If a robot's elbow overruns its limits, a rib on the lower arm hits one of two posts on the elbow housing. Design that post; both are the same, so we need 800 a year.

The post stands in a round recess of the aluminium housing, 38 mm across and 10 deep, with an M12 thread in the middle of its floor. A polyurethane sleeve of 20 mm bore, 38 mm outside and 25 long takes the blow. It must sit tight on the post, clear of the recess, and lie just under the head washer of the M12 screw, which is 24 mm across. It is replaced after a hit with the robot assembled. The blow is 20 kN sideways, at the middle of the sleeve. Dust and weld spatter reach the post.

The blow is sideways, and an M12 screw alone shouldn't take it. So the post is a bush with a wide foot that fits the recess; the screw only holds it down. Chamfers leave 9 mm of the foot in contact, so 20,000 / (38 × 9) = 58 MPa bears on the aluminium.

The foot is 37.85 mm across and 12 high, so the sleeve stands 2 mm clear of the housing. The neck is 20.5 mm, and the 20 mm sleeve is stretched onto it. At 37 mm total length, neck and sleeve end level under the washer. A 13 mm hole passes the screw.

The neck's root is the weakest section. The blow's lever there is 12.5 mm, so 20,000 × 12.5 / 709 = 353 MPa. The corner is sharp and raises that locally, so I use 42CrMo4 hardened to 40 HRC, which yields at about three times the figure. Everything is round: it is turned, then hardened and blackened.

The part in OpenSCAD (millimetres):

```openscad
// Stop dog.

$fn = 96;

LEAD_IN = 0.5;
DOG_FOOT = [38, 12];  // diameter, height
DOG_D = 20.5;
BUFFER_LONG = 25;
DOG_LONG = DOG_FOOT[1] + BUFFER_LONG;
DOG_BORE = 13;

foot_r = (DOG_FOOT[0] - 0.15) / 2;
dog_r = DOG_D / 2;
bore_r = DOG_BORE / 2;

// (radius, z) corners, each proud edge chamfered
rotate_extrude()
    polygon([
        // outside
        [foot_r - LEAD_IN, 0],
        [foot_r, LEAD_IN],
        [foot_r, DOG_FOOT[1] - LEAD_IN],
        [foot_r - LEAD_IN, DOG_FOOT[1]],
        [dog_r, DOG_FOOT[1]],
        [dog_r, DOG_LONG - LEAD_IN],
        [dog_r - LEAD_IN, DOG_LONG],
        // bore
        [bore_r + LEAD_IN, DOG_LONG],
        [bore_r, DOG_LONG - LEAD_IN],
        [bore_r, LEAD_IN],
        [bore_r + LEAD_IN, 0]
    ]);
```
